- Left wall of a dredging robot's flooded hull. It ties the lift pivot, the valve gear and the tail to the chassis.
- Datum: x to the rear, z up from the ground, y outward from the centre line.
- Chassis: two seats at z 165, with M16 bolts at x 386 and 600, y 142. The front seat is a beam with rounded corners, flat from x 366 to 406. The rear bolt has a 30 mm washer.
- Valve shelf: meets the wall's inner face at y 170, top at z 275, x 355 to 660. The valve block on it overhangs outward to y 220.
- Tail plate: front face at x 770, joined from z 205 to 338.
- Front deck: carried at z 331, from x -104 to -36.
- Worst load: the lift jams, and the pivot at x 20, z 310 pulls 16 kN forward and 6 kN down.
- Fresh water and mud; 40 a year.

The wall has to reach from the deck to the tail and also stand on the chassis. I cut it from 5 mm S235 and fold its foot inward, so one sheet does both and no weld runs along the loaded corner. The foot is 274 mm long and reaches in to y 118, under both bolts.

Between x 200 and 715 the top edge drops to z 275, level with the shelf, so the valve block can overhang. At the tail it rises to 338 again. The lower edge runs at z 205, slopes down to the foot and rises to z 252 at the front end.

The 17.5 mm bolt holes are drilled after welding, from the chassis's jig.

In a jam the wall tips over the front edge of the flat seat at x 366. The rear bolt then pulls (16 × 145 + 6 × 346) / 234 = 19 kN. A 30 mm washer ends 13 mm from the wall, and the fold between them is the weak spot, which needs a proof load.

With that washer the fold is too weak. Even held at both ends it is bent by 19 000 × 13 / 2 = 124 N m, while the washer spreads the pull over only 30 + 2 × 13 = 56 mm, which yields at 56 × 235 × 5² / 4 = 82 N m, or 13 kN. So I ask the chassis's designer to replace the washer with a steel block 80 × 44 × 20 mm, its hole 30 mm from the rear end and midway across, under an M16 × 45 bolt. The block ends 6 mm from the wall, which leaves 19 000 × 6 / 2 = 57 N m against 80 × 235 × 5² / 4 = 118. The chassis still has the washer, and the wall must not be made until the block has taken its place. The foot is drawn to suit: it is flat from y 118 to 165, where the bend begins, and ends level with the block at x 630.

CAD program (build123d, mm):

```python
"""Hull side left. Here y runs to the robot's right, so this wall lies at negative y."""

import math
from build123d import *

X, Y, Z = Vector(1, 0, 0), Vector(0, 1, 0), Vector(0, 0, 1)
PITCH = {3: 0.5, 4: 0.7, 5: 0.8, 6: 1, 8: 1.25, 10: 1.5, 12: 1.75, 16: 2}  # ISO coarse threads


def hole(at, along, d, depth, **more):
    """A drilled hole; more: tap, pitch, tap_depth, ream, countersink, flat (its bottom)."""
    return dict(at=Vector(at), along=Vector(along), d=d, depth=depth, **more)


def tapped(at, along, size, length, through=False):
    """A thread of that length, metric (its size) or fine (diameter, pitch), and the core hole under it."""
    d, pitch = size if isinstance(size, tuple) else (size, PITCH[size])
    core, deep = round((d - pitch) * 20) / 20, length + 2 * pitch * through
    return hole(at, along, core, round(deep + 1.6 * pitch + 0.3 * core, 1), tap=d, pitch=pitch, tap_depth=deep)


BEAM_X = 600
BEAM_W = 60
BEAM_H = 60
BEAM_TOP = 165
OUTRIGGER_X, OUTRIGGER_IN, FOOT_Y = 386, 118, 142
FOOT_XS = (OUTRIGGER_X, BEAM_X)
FOOT_HOLE = 17.5  # round the rear one the foot is flat for a clamping block, 80 x 44 x 20
HULL_IN, HULL_T, HULL_TOP, HULL_LOW, HULL_END = 170, 5, 338, 205, 770
HULL_OUT = HULL_IN + HULL_T
DECK_LOW = 331
DECK_X = (-104, -36)
FOOT_X = (OUTRIGGER_X - BEAM_H / 2, BEAM_X + BEAM_W / 2)
SHELF_Z = 275
HULL_WALL = [(DECK_X[1] + 3, HULL_TOP), (DECK_X[1] + 3, DECK_LOW), (-104, DECK_LOW), (-104, 252), (-46, HULL_LOW), (FOOT_X[0] - 35, HULL_LOW), (FOOT_X[0], BEAM_TOP + HULL_T), (FOOT_X[1], BEAM_TOP + HULL_T), (FOOT_X[1] + 35, HULL_LOW), (HULL_END, HULL_LOW), (HULL_END, HULL_TOP),
             (745, HULL_TOP), (715, SHELF_Z), (200, SHELF_Z), (140, HULL_TOP)]
HOUSING_MID = 423
STRUT_LOW = (0, 356)
STRUT_EAR_HOLES = [tapped((STRUT_LOW[0], HULL_OUT, STRUT_LOW[1]), -Y, 6, HULL_T, True)]  # in the right wall only; this one has no such hole


def on(at, axis=Z, x=None):
    """A place with its z along axis."""
    return Location(Plane(Vector(at), x_dir=x or (Z if abs(Vector(axis).normalized().X) > 0.9 else X), z_dir=axis))


def side_view(y):
    """A sketch plane that takes x and z; it extrudes to the left."""
    return Plane.XZ.offset(-y)


def outline(points, radius=0):
    with BuildSketch() as sketch:
        area = sum(a[0] * b[1] - a[1] * b[0] for a, b in zip(points, [*points[1:], points[0]]))
        Polygon(*(points if area > 0 else points[::-1]), align=None)
        if radius:
            fillet(sketch.vertices(), radius)
    return sketch.sketch


def spun(section):
    """A section (r, z) revolved about z."""
    with BuildPart() as body:
        with BuildSketch(Plane.XZ):
            add(outline(section))
        revolve(axis=Axis.Z)
    return body.part


def bores(holes):
    """What the drills, reamers, countersinks and taps take away."""
    cutters = []
    for h in holes:
        r = h.get("ream", h["d"]) / 2
        section = [(0, -h["depth"]), (r, (0 if "flat" in h else 0.6 * r) - h["depth"])]
        if "tap" in h:
            end = min(h["tap_depth"], h["depth"] - 0.6 * r - 0.01)
            section += [(r, -end), (h["tap"] / 2, -end)]
            r = h["tap"] / 2
        if "countersink" in h:
            section += [(r, r - h["countersink"] / 2)]
            r = h["countersink"] / 2
        cutters.append(spun(section + [(r, 0), (0, 0)]).solid().moved(on(h["at"], -h["along"])))
    return cutters


def drill(holes):
    for cutter in bores(holes):
        add(cutter, mode=Mode.SUBTRACT)


def normal_of(corners, inside):
    p = [Vector(c) for c in corners]
    n = sum((a.cross(b) for a, b in zip(p, p[1:] + p[:1])), Vector()).normalized()
    return n if n.dot(p[0] - Vector(inside)) > 0 else -n


def folded(facets, bends, thick, inside, radius=None, laps=()):
    """Sheet metal from the facets of its inner skin, bent between the pairs named; facets that meet elsewhere leave a seam to weld.
    laps: (facet, its neighbour in another piece, how far its edge runs on there)."""
    radius = radius or thick
    normals = [normal_of(f, inside) for f in facets]
    angle = lambda i, j: math.acos(normals[i].dot(normals[j]))
    hollow = lambda i, j: (sum(map(Vector, facets[j]), Vector()) / len(facets[j]) - Vector(facets[i][0])).dot(normals[i]) > 0
    skin_r = lambda i, j: -radius - thick if hollow(i, j) else radius
    lies_in = lambda p, f: abs((p - Vector(f[0])).dot(normal_of(f, inside))) < 1e-4
    solids, hinges = [], {}
    for i, facet in enumerate(facets):
        p = [Vector(c) for c in facet]
        if sum((a.cross(b) for a, b in zip(p, p[1:] + p[:1])), Vector()).dot(normals[i]) < 0:
            p.reverse()
        lines = []
        for a, b in zip(p, p[1:] + p[:1]):
            way, move, fold = (b - a).normalized(), 0, None
            for j, other in enumerate(facets):
                span = sorted((Vector(c) - a).dot(way) for c in other)
                if j != i and lies_in(a, other) and lies_in(b, other) and normals[i].dot(normals[j]) < 0.99999 and span[0] < (b - a).length - 1 and span[-1] > 1:
                    fold = j if (i, j) in bends or (j, i) in bends else fold
                    move = -0.3 if fold is None else -abs(skin_r(i, fold)) * math.tan(angle(i, fold) / 2)
            move += sum(d for k, other, d in laps if k == i and lies_in(a, other) and lies_in(b, other))
            lines.append((a + way.cross(normals[i]) * move, way, fold))
        corners = []
        for (a, u, _), (b, v, _) in zip(lines[-1:] + lines[:-1], lines):
            corners.append(a + u * ((b - a).cross(v).dot(normals[i]) / u.cross(v).dot(normals[i])))
        for k, (_, _, fold) in enumerate(lines):
            if fold is not None:
                hinges[i, fold] = (corners[k], corners[(k + 1) % len(corners)])
        solids.append(Solid.extrude(Face(Wire.make_polygon(corners)), normals[i] * thick))
    for i, j in bends:
        a, b = hinges[i, j]
        way = (b - a).normalized()
        other = sorted((c - a).dot(way) for c in hinges[j, i])
        ends = [a + way * max(0, other[0]), a + way * min((b - a).length, other[1])]
        crowded = lambda p: any((p - q).length < thick for pair in bends if pair != (i, j) for q in hinges[pair])
        a, b = (p + way * relief * crowded(p) for p, relief in zip(ends, (1, -1)))  # a relief where two bends meet
        edge = Face(Wire.make_polygon([a, b, b + normals[i] * thick, a + normals[i] * thick]))
        solids.append(Solid.revolve(edge, math.degrees(angle(i, j)), Axis(a - normals[i] * skin_r(i, j), normals[i].cross(normals[j]))))
    return solids[0].fuse(*solids[1:]).clean()


def strip(path, y0, y1):
    """Facets of a band that follows a path in the side view."""
    return [[(a[0], y0, a[1]), (b[0], y0, b[1]), (b[0], y1, b[1]), (a[0], y1, a[1])] for a, b in zip(path, path[1:])]


HULL_INSIDE = (HOUSING_MID, 0, 320)


def foot_holes(side):
    return [hole((x, side * FOOT_Y, BEAM_TOP), Z, FOOT_HOLE, HULL_T + 7) for x in FOOT_XS]


side = -1

wall = [(x, side * HULL_IN, z) for x, z in HULL_WALL]
foot = strip([(x, BEAM_TOP + HULL_T) for x in FOOT_X], side * HULL_IN, side * OUTRIGGER_IN)[0]
with BuildPart() as hull:
    add(folded([wall, foot], [(0, 1)], HULL_T, HULL_INSIDE))
    drill(foot_holes(side))
    if side > 0:
        with BuildSketch(side_view(HULL_OUT)):  # an ear for a gas strut, on the right wall only
            x, z = STRUT_LOW
            add(outline([(x - 30, HULL_TOP), (x + 30, HULL_TOP), (x + 10, z + 12), (x - 10, z + 12)]))
        extrude(amount=HULL_T)
        drill(STRUT_EAR_HOLES)

result = hull.part
```
